Each swinging arm of a home exerciser rocks on a fixed 15.875 mm axle, and its hub has to keep it square when a hand pulls the grip sideways with 200 N, 566 mm above the axle. Along the axle from the machine's middle plane, the arm's centre is at 122 mm, and the neighbours' faces are at 33 and 159.5 mm; a plastic bushing goes in each end, with a flange 2 mm thick and a spigot 16 mm long and 22.6 mm across that needs 0.1 mm of interference. The arm is three nested steel tubes, the innermost 28.6 mm across, which will be cross-drilled to suit the hub; we make 40,000 arms a year.

The sideways pull tilts the arm with 200 × 566 = 113 N m, which the two bushings have to hold. The hub therefore uses nearly all the room, from 35.4 to 157 mm. The bushings' middles are then about 106 mm apart and share it as a couple of some 1,070 N. With both flanges on, 0.4 mm is left at the inner end and 0.5 mm at the outer, so the arm swings freely.

Stock S235 tube of 25.4 × 1.6 mm passes through the 28.6 mm tube and already has a bore close to the bushings' size. It is sawn to length and welded through the arm.

Welding pulls a thin tube out of round, so the seats are drilled and reamed afterwards, to 22.5 mm. They are 17 mm deep, 1 mm more than the spigots, so the flanges always seat.

The model, in FreeCAD:

```python
"""Arm hub."""

import FreeCAD as App
import Part
from FreeCAD import Vector

HUB_SEAT = (22.5, 17)
AXLE_TUBE = (25.4, 1.6)
ARM_HUB_SPAN = (35.4, 157)

d, wall = AXLE_TUBE
start, end = ARM_HUB_SPAN
seat_d, seat_depth = HUB_SEAT

tube = Part.makeCylinder(d / 2, end - start, Vector(0, 0, start))
bore = Part.makeCylinder(d / 2 - wall, end - start, Vector(0, 0, start))
lower_seat = Part.makeCylinder(seat_d / 2, seat_depth, Vector(0, 0, start))
upper_seat = Part.makeCylinder(seat_d / 2, seat_depth, Vector(0, 0, end - seat_depth))

result = tube.cut(bore).cut(lower_seat).cut(upper_seat)
Part.show(result)
```
